The pressure body of a DN50 gate valve joins two pipe flanges and holds the seats for a sliding wedge; 1,500 are needed a year. Measured from the crossing of the pipe's axis and the stem's, the GOST 33259 DN50 PN63 female faces lie at ±125 mm. The wedge has sealing rings 66 mm across, 30 mm apart on the axis, each leaning 5° so that it widens upwards. It is 76 mm wide, reaches 35 mm down, rises 55 mm, and has side grooves 12 mm wide with floors 56 mm apart. The bonnet's underside sits at 129.5 mm, with a 103.8 mm spigot reaching down to 123.5 mm and a gasket of 80 to 103 mm, 3.2 mm thick, below that. Six M16 studs on 135 mm, with nuts 24 mm across flats, pull 180 kN. The fluid is water, steam or oil at 63 bar, with a 95 bar test, and must not pick up rust.

The cavity has seats and ribs that no straight tool could form from solid, so I cast the body in 304 by investment casting round a soluble core. Flanges and seats are machined afterwards.

The bowl is a 114 mm sphere and the neck 100 mm across, both with 10 mm walls; the barrels have 9 mm. At 95 bar the neck sees 9.5 × 80 / 20 = 38 MPa. Its 80 mm bore leaves the wedge 2 mm a side.

Two ribs 10 mm wide stand 58 mm apart, which gives 1 mm of play at the sides and floors of the wedge's grooves, enough for cast surfaces. Their tops, at 105 mm, narrow to 3 mm so that the grooves find them blind. The seats are the ends of the 68 mm barrels, cut at 5°, and cover the 66 mm rings.

The top flange is 165 mm across, which just covers the corners of the stud nuts, and 21 mm thick. Its 104 mm recess centres the bonnet.

The part in build123d (millimetres):

```python
"""Body."""

from math import radians, sqrt, tan
from build123d import *

BORE, FACE_TO_FACE = 50, 250
FLANGE_D, FLANGE_T, FLANGE_PCD, FLANGE_HOLE = 175, 22, 135, 22
RAISED_D, RAISED_FOOT_D, RAISED_H, RECESS_D, RECESS_H = 102, 108, 4, 88, 3
CHAMFER, BREAK = 1, 0.5
END = FACE_TO_FACE / 2
FLANGE_FRONT = END - RAISED_H
FLANGE_BACK = FLANGE_FRONT - FLANGE_T
BARREL_D, BOWL_D, NECK_D, NECK_TOP = 68, 114, 100, 126.5
WALL = 10
SEAT_SPAN, SEAT_ANGLE = 30, 5  # between the seats on the axis, and the lean of each
GUIDE_W = 10
GUIDE_SPAN = 58
GUIDE_TOP = 105
GUIDE_TIP, GUIDE_LEAD = 3, 12  # the guide ribs' pointed tops find the wedge's grooves
ROOM_D = NECK_D - 2 * WALL
JOINT_D, JOINT_T, JOINT_GAP = 165, 21, 3
STUDS = 6
STUD_PCD = 135
STUD_HOLE = 17.5
SPIGOT_D = 104
SPIGOT_H = 6
GASKET_T = 3.2
GASKET_SEAT = NECK_TOP + JOINT_GAP - SPIGOT_H - GASKET_T
BLEND = 2
STANDING = (Align.CENTER, Align.MIN)
FLANGE_HOLES = PolarLocations(FLANGE_PCD / 2, 4, start_angle=45).local_locations
STUD_PLACES = PolarLocations(STUD_PCD / 2, STUDS).local_locations


def turned(outline, plane=Plane.XZ):
    """The solid of an outline of (radius, place along the axis); the axis is the plane's y."""
    with BuildPart(mode=Mode.PRIVATE) as solid:
        with BuildSketch(plane):
            with BuildLine():
                Polyline(*outline, close=True)
            make_face()
        revolve(axis=Axis(plane.origin, plane.y_dir))
    return solid.part


def corners_at(sketch, *places):
    """The corners of a sketch that lie nearest to the places."""
    return [sketch.vertices().sort_by_distance((*place, 0))[0] for place in places]


def blended(base, shapes, radius):
    """Shapes cast onto a base, with a fillet round the foot of each."""
    with BuildPart(mode=Mode.PRIVATE) as casting:
        add(base)
        add(shapes)
        fillet(casting.edges(Select.NEW), radius)
    return casting.part


def taper(stock=0):
    """The room between the two seats, which the wedge fills."""
    reach = BOWL_D / 2
    low, high = (SEAT_SPAN / 2 + stock + z * tan(radians(SEAT_ANGLE)) for z in (-reach, reach))
    with BuildPart(mode=Mode.PRIVATE) as room:
        with BuildSketch(Plane.YZ):
            Polygon((-low, -reach), (low, -reach), (high, reach), (-high, reach), align=None)
        extrude(amount=reach, both=True)
    return room.part


def guides(side, span):
    """A pair of ribs or grooves that face each other across the span; the side is their outline as (y, z)."""
    with BuildPart(mode=Mode.PRIVATE) as pair:
        with BuildSketch(Plane.YZ.offset(span / 2)):
            Polygon(*side, *[(-y, z) for y, z in side[::-1]], align=None)
        extrude(amount=(BOWL_D - span) / 2)
        fillet(pair.faces().sort_by(Axis.X)[0].edges(), 1)
        mirror(about=Plane.YZ)
    return pair.part


def pot(wall, top):
    """Bowl and neck, a wall inside their outer face."""
    bowl, neck = BOWL_D / 2 - wall, NECK_D / 2 - wall
    with BuildPart(mode=Mode.PRIVATE) as shape:
        with BuildSketch(Plane.XZ) as half:
            Circle(bowl)
            Rectangle(2 * neck, top, align=STANDING)
            split(bisect_by=Plane.YZ)
            fillet(corners_at(half, (neck, sqrt(bowl**2 - neck**2))), 30 + wall)
        revolve(axis=Axis.Z)
    return shape.part


def chamber(seat_stock=0, stock=0):
    """The room round the two seats and the guide ribs, and the bore"""
    hollow = pot(WALL, NECK_TOP + stock)
    seats = Cylinder(BARREL_D / 2, FACE_TO_FACE, rotation=(90, 0, 0)) - taper(-seat_stock)
    ribs = guides([(GUIDE_W / 2, -BOWL_D / 2), (GUIDE_W / 2, GUIDE_TOP - GUIDE_LEAD), (GUIDE_TIP / 2, GUIDE_TOP)], GUIDE_SPAN)
    with BuildPart() as room:
        add(hollow)
        add(seats, mode=Mode.SUBTRACT)
        fillet(room.edges(Select.NEW), BLEND)
        add(ribs, mode=Mode.SUBTRACT)
        fillet(room.edges(Select.NEW), 1)
        Cylinder(BORE / 2, FACE_TO_FACE + 2 * stock, rotation=(90, 0, 0))
    return room.part


def pipe_flange():
    """Outline from the bore round to the back, as (radius, y)."""
    rim, floor = FLANGE_D / 2, END - RECESS_H
    return [(BORE / 2, floor - CHAMFER), (BORE / 2 + CHAMFER, floor), (RECESS_D / 2, floor), (RECESS_D / 2, END), (RAISED_D / 2, END),
            (RAISED_FOOT_D / 2, FLANGE_FRONT), (rim - CHAMFER, FLANGE_FRONT), (rim, FLANGE_FRONT - CHAMFER),
            (rim, FLANGE_BACK + CHAMFER), (rim - CHAMFER, FLANGE_BACK)]


def top_flange():
    """Outline from the neck's bore round to the underside, as (radius, z)."""
    rim, foot = JOINT_D / 2, NECK_TOP - JOINT_T
    return [(ROOM_D / 2, GASKET_SEAT), (SPIGOT_D / 2, GASKET_SEAT), (SPIGOT_D / 2, NECK_TOP), (rim - BREAK, NECK_TOP),
            (rim, NECK_TOP - BREAK), (rim, foot + BREAK), (rim - BREAK, foot)]


def body_shell(pipe_outline, top_outline):
    """Bowl, neck and barrels with flanges of the given outlines, not yet hollow."""
    foot = NECK_TOP - JOINT_T
    middle = blended(pot(0, foot), [Cylinder(BARREL_D / 2, 2 * FLANGE_BACK, rotation=(90, 0, 0))], 10)
    with BuildPart() as shell:
        add(middle)
        for side in (1, -1):
            add(turned([(r, side * y) for r, y in [*pipe_outline, (BORE / 2, FLANGE_BACK)]], Plane.XY))
        add(turned([*top_outline, (ROOM_D / 2, foot)]))
        for diameter, radius in ((BARREL_D, 7), (NECK_D, 3)):
            rounds = shell.edges().filter_by(GeomType.CIRCLE)
            fillet([e for e in rounds if abs(e.radius - diameter / 2) < 0.01 and e.arc_center.length > FLANGE_BACK - 1], radius)
    return shell.part


shell, room = body_shell(pipe_flange(), top_flange()), chamber()
with BuildPart() as body:
    add(shell)
    add(room, mode=Mode.SUBTRACT)
    with Locations(Plane.XZ.offset(FLANGE_FRONT), Plane.ZX.offset(FLANGE_FRONT)), Locations(*FLANGE_HOLES):
        CounterSinkHole(FLANGE_HOLE / 2, FLANGE_HOLE / 2 + BREAK, FLANGE_T + 1, 90)
    with Locations((0, 0, NECK_TOP)), Locations(*STUD_PLACES):
        Hole(STUD_HOLE / 2, JOINT_T + 1)

result = body.part
```
